This arm carries a floor robot's curved squeegee behind the drive wheels. Datum: the pivot axis at the robot's centre line; sizes in mm.
- Pivots: bushes pressed into 12 holes, on upright faces whose outsides are at ±127. Tyres begin at ±147.5 and end 83 behind.
- Squeegee carrier: a flat sheet, top face 16 below the pivot. Two M5 studs with thumb nuts rise from it, 160.5 behind, ±160.5. Its own 8-wide screw heads are 216 behind, ±70, and 140 behind, ±179.
- Lift: an 8 rod passes 188 behind, 45 to the right, with a 20 washer underneath. It moves 20 up and 5 down from there. A spring, 14 across, presses on top with 12 to 19 N.
- Side loads come from turning and from walls.
- If the squeegee catches while driving forward, it must come free rearward.
- Dirty water; hands reach it. 2,000 yearly.

Side loads decide the form. Two separate arms would bend sideways, so both are folded up from one flat frame of 2 mm stainless sheet, and the flat takes those loads in its own plane. A large window saves weight and leaves a 20 mm bar across the front.

Wings reach out behind the tyres to the studs, and lie directly on the carrier. Their slots are 6 mm wide for the 5 mm studs and open to the rear, so a caught squeegee slides out with its studs and nuts. The rear edge stops 208 mm behind the pivot, 4 mm short of the screw heads behind it.

A 10.5 mm hole lets the 8 mm rod tilt as the arm swings, and still gives the 14 mm spring and the 20 mm washer a seat.

Laser and press brake need no tool for this shape. 304 stands the dirty water; edges are brushed to 0.3 mm for the hands.

The model, in CadQuery:

```python
"""Squeegee arm. A frame, whose flat takes the side loads; its wings lie on the carrier.

X forward, Y to the left, Z up from the floor; the pivot axis, the brief's datum, lies at x = 30, z = 46.
"""

import math
import cadquery as cq

SIDES = (1, -1)  # left, right


def outline(corners):
    """A polygon; a third number rounds that corner."""
    points = [c[:2] for c in corners]
    sketch = cq.Sketch().polygon([*points, points[0]])
    for corner in corners:
        if len(corner) > 2:
            sketch = sketch.vertices(cq.selectors.NearestToPointSelector((*corner[:2], 0))).fillet(corner[2]).reset()
    return sketch


def both_halves(corners):
    """An outline from its left half."""
    return corners + [(x, -y, *r) for x, y, *r in reversed(corners)]


def break_edges(sheet, t):
    """Both rims of a sheet's outline, and of the windows that take a hand; small holes stay square."""
    body = sheet.val()
    skins, walls = [], []
    for face in body.Faces():
        wide = face.Area() > t * sum(e.Length() for e in face.Edges()) / 2
        (skins if wide else walls).append(face)
    burrs = []
    for skin in skins:
        wires = [skin.outerWire(), *(w for w in skin.innerWires() if w.Length() > 300)]
        for edge in (e for w in wires for e in w.Edges()):
            for wall in walls:
                if not any(edge.isSame(e) for e in wall.Edges()):
                    continue
                middle = edge.positionAt(0.5)
                across = skin.normalAt(middle) - wall.normalAt(middle)
                size = (2 * EDGE_BREAK, EDGE_BREAK * math.sqrt(2))
                if edge.geomType() == "LINE":
                    first, last = edge.startPoint(), edge.endPoint()
                    plane = cq.Plane(first, xDir=across, normal=last - first)
                    burrs.append(cq.Workplane(plane).rect(*size).extrude(edge.Length()).val())
                else:
                    tangent, centre = edge.tangentAt(0.5), edge.arcCenter()
                    tip = centre + (middle - centre).cross(tangent).normalized()
                    turn = math.degrees(edge.Length() / edge.radius())
                    section = cq.Workplane(cq.Plane(middle, xDir=across, normal=tangent)).rect(*size).val()
                    burrs.append(cq.Solid.revolve(section, [], turn, centre, tip).rotate(centre, tip, -turn / 2))
    return sheet.newObject([body.cut(*burrs)]).clean()


def fold(start, end, side, t):
    """A bend in sheet between the flat and a flange; the inner radius is one thickness."""
    y, z, k = ARM_Y - 2 * t, CARRIER_TOP + 2 * t, math.sqrt(0.5)
    return (
        cq.Workplane("YZ", origin=(start, 0, 0))
        .moveTo(side * y, z - 2 * t)
        .threePointArc((side * (y + 2 * t * k), z - 2 * t * k), (side * (y + 2 * t), z))
        .lineTo(side * (y + t), z)
        .threePointArc((side * (y + t * k), z - t * k), (side * y, z - t))
        .close()
        .extrude(end - start)
    )


SHEET = 2
EDGE_BREAK = 0.3  # brushed onto the sheets that a hand meets under the robot
AXLE_X = 30
CLAMP_Y = 117
PIVOT = cq.Vector(AXLE_X, 0, 46)
BUSH_D = 12
ARM_Y = CLAMP_Y + 10
LIFT_ROD = 8
SQUEEGEE_LIFT = (-158, -45)
HOLDER_RADII = (214, 240)
HOLDER_Z = (10, 28)
CARRIER_TOP = HOLDER_Z[1] + SHEET
SQUEEGEE_MID = sum(HOLDER_RADII) / 2


def on_arc(radius, angle, z=0):
    return cq.Vector(AXLE_X - radius * math.cos(math.radians(angle)), radius * math.sin(math.radians(angle)), z)


STUDS = [on_arc(SQUEEGEE_MID, s * 45, HOLDER_Z[1]) for s in SIDES]  # the carrier's studs, at its underside
PRESS_SPRING_AT = (*SQUEEGEE_LIFT, CARRIER_TOP + SHEET)

edge, rear, (start, end), foot = ARM_Y - 2 * SHEET, -178, (-104, 15), CARRIER_TOP + 2 * SHEET

flat = cq.Workplane("XY", origin=(0, 0, CARRIER_TOP))
arm = flat.placeSketch(
    outline(both_halves([(end, edge), (start - 5, edge), (start - 5, 142, 8), (-118, 172, 5), (-141, 172, 4), (rear, 92, 20)]))
).extrude(SHEET)
window = flat.placeSketch(
    outline(both_halves([(end - 20, edge - 20, 10), (start + 6, edge - 20, 10), (-136, 66, 10)]))
).extrude(SHEET)
arm = arm.cut(window)

flange = outline([
    (start, foot),
    (end, foot),
    (PIVOT.x + 11, PIVOT.z - 11, 10),
    (PIVOT.x + 11, PIVOT.z + 11, 10),
    (-30, 56),
    (start, 46, 3),
])
for s in SIDES:
    arm = arm.union(fold(start, end, s, SHEET))
    y = max(s * ARM_Y, s * (ARM_Y - SHEET))
    arm = arm.union(cq.Workplane("XZ", origin=(0, y, 0)).placeSketch(flange).extrude(SHEET))

for p in STUDS:  # open to the rear, so that a caught squeegee breaks away; with the nuts off and the arm raised it is drawn out sideways
    arm = arm.cut(cq.Workplane("XY", origin=(p.x - 20, p.y, CARRIER_TOP)).slot2D(46, 6).extrude(SHEET))
arm = arm.cut(cq.Workplane("XY", origin=PRESS_SPRING_AT).circle((LIFT_ROD + 2.5) / 2).extrude(-SHEET))
arm = arm.cut(cq.Workplane("XZ", origin=(PIVOT.x, ARM_Y, PIVOT.z)).circle(BUSH_D / 2).extrude(2 * ARM_Y))

result = break_edges(arm, SHEET)
```
